A switch must report that a pneumatic lift is at the top. Your part holds it on the side of the fixed column.

Datums are the column's middle, the slide's mounting plane in front of it, and the switch's height. The column's side is at +37.5 mm, and its front face is 16 mm behind the plane. M6 rivet nuts sit in that side, 38 and 63.5 mm behind the plane, at switch height.

The switch has an M12 × 1 barrel, 60 mm long, with 8 mm range. Its axis is at +111 mm and points forward. It looks at a 24 mm collar centred at +114 mm, 37.5 mm in front of the plane. Its 4 mm lead returns toward the column and needs support.

A steel pad above begins 17 mm over the switch's axis. The load is only switch, plug and lead, with a jolt each stroke. Make 20 a year.

An angle does this job: one leg lies on the column's side and the other reaches out to the switch. It is laser-cut from 3 mm S355 sheet and bent once with a 3 mm inside radius, so 20 a year need no tooling.

The legs are 63 and 95.5 mm long. Both are 30 mm high, which leaves 2 mm under the pad above. Two 6.6 mm holes match the rivet nuts; two screws 25.5 mm apart stop the bracket from turning.

The M12 × 1 thread is cut in the sheet itself. Its three turns carry the light switch, with thread locker against the jolts, and the switch can be screwed in or out to set its gap. An M4 thread takes a clip for the lead, so its pull doesn't reach the plug.

The model, in CadQuery:

```python
"""Lift sensor bracket. Its origin is on the column's side, 37.5 mm from the column's middle, 10 mm behind the slide's mounting plane and at the switch's height; x points outward, y to the rear and z up."""

import cadquery as cq

COLUMN_W = 75
ANGLE_CLIP = (21, -10)
ANGLE_T, ANGLE_R, ANGLE_Y, ANGLE_BACK, ANGLE_TIP = 3, 3, 10, 73, 133
ANGLE_SCREW_Y = (38, 63.5)
ANGLE_H = 30
LIFT_SENSOR_X = 111
SENSOR_D = 12
CLEARANCE = {3: 3.4, 4: 4.5, 5: 5.5, 6: 6.6, 8: 9, 10: 11}

long, short = ANGLE_TIP - COLUMN_W / 2, ANGLE_BACK - ANGLE_Y
bracket = (
    cq.Workplane("XY")
    .polyline([(0, 0), (long, 0), (long, ANGLE_T), (ANGLE_T, ANGLE_T), (ANGLE_T, short), (0, short)])
    .close()
    .extrude(ANGLE_H / 2, both=True)
    .edges(cq.selectors.NearestToPointSelector((0, 0, 0)))
    .fillet(ANGLE_R + ANGLE_T)
    .edges(cq.selectors.NearestToPointSelector((ANGLE_T, ANGLE_T, 0)))
    .fillet(ANGLE_R)
)

bracket = (
    bracket.copyWorkplane(cq.Workplane("YZ", origin=(ANGLE_T, 0, 0)))
    .pushPoints([(y - ANGLE_Y, 0) for y in ANGLE_SCREW_Y])
    .hole(CLEARANCE[6], ANGLE_T)
    .copyWorkplane(cq.Workplane("XZ"))
    .pushPoints([(LIFT_SENSOR_X - COLUMN_W / 2, 0)])
    .hole(SENSOR_D, ANGLE_T)
    .copyWorkplane(cq.Workplane("XZ"))
    .pushPoints([ANGLE_CLIP])
    .hole(4, ANGLE_T)
)

result = bracket
```
